A 7 mm plastic journal turns in a half-round seat, 7.4 mm across and 39 mm long, in the frame of a small walking robot. This part closes the seat from above. The journal's shoulders stand 39.8 mm apart. The frame offers two 2.5 mm pilot holes, 10 mm either side of the middle and 6.8 mm to one side of the axle; on the other side a wall rises 6.5 mm from the axle.

When a hand presses on the robot, the journal pushes up against this part with up to 50 N. It must come off again for service. Two are used on each robot, so 100 a year.

With a wall close on one side, both screws have to sit on the other, and the cap works as a lever. If it tips about the outer edge of its bosses, 3.2 mm beyond the screws, 50 N at the axle becomes 50 × 10 / 3.2 = 156 N, or 78 N a screw.

The cap is a PETG bar 39 x 9.6 x 4.8 mm with two round bosses, blended in with 3 mm radii. The groove repeats the seat's 7.4 mm bore and leaves 1.1 mm over the journal, and less at its flared ends. It is printed on its top face with the groove up, so the running face needs no support and the layers lie along the bar, in the direction in which it bends. Small lead-ins at the groove's lips and ends keep printed edges off the journal. The screw holes are 3.4 mm, clear for M3.

The part in build123d (millimetres):

```python
"""Arm cap."""

from build123d import *

M3_CLEAR = 3.4
LEAD_IN = 0.4
EDGE = 0.3
BODY_W = 39
CAP_L, CAP_H = 9.6, 4.8
BOSS_PITCH = 20
BOSS_OUT = 6.8
BOSS_R = 3.2
BOSS_BLEND = 3
JOURNAL_D = 7
JOURNAL_PLAY = 0.4
HANGING = (Align.CENTER, Align.CENTER, Align.MAX)
CAP_SCREWS = [(side * BOSS_PITCH / 2, -BOSS_OUT) for side in (1, -1)]


def cap_outline():
    """A bar along the axle with two blended screw bosses on one side."""
    with BuildSketch() as outline:
        Rectangle(BODY_W, CAP_L)
        with Locations(*CAP_SCREWS):
            Circle(BOSS_R)
        fillet([v for v in outline.vertices() if abs(v.Y + CAP_L / 2) < 1e-6 and abs(v.X) < BODY_W / 2 - 1], BOSS_BLEND)
    return outline.sketch


def axle_groove(way):
    """Half of a journal's bore with lead-ins at its lips and ends; way 1 opens upward, -1 downward."""
    r = (JOURNAL_D + JOURNAL_PLAY) / 2
    with BuildPart() as groove:
        with BuildSketch(Plane.YZ):
            Circle(r)
            Polygon(*[(-r - EDGE, 0), (-r + EDGE, -2 * way * EDGE), (r - EDGE, -2 * way * EDGE), (r + EDGE, 0)][::way], align=None)
        extrude(amount=BODY_W, both=True)
        with Locations(*[Location((side * BODY_W / 2, 0, 0), (0, side * 90, 0)) for side in (1, -1)]):
            Cone(r - EDGE, r + LEAD_IN, LEAD_IN + EDGE, align=HANGING)
    return groove.part


groove = axle_groove(-1)
with BuildPart() as cap:
    extrude(cap_outline(), amount=CAP_H)
    chamfer(cap.faces().sort_by(Axis.Z)[-1].edges(), EDGE)
    add(groove, mode=Mode.SUBTRACT)
    with Locations(*[(x, y, CAP_H) for x, y in CAP_SCREWS]):
        Hole(M3_CLEAR / 2)

result = cap.part
```
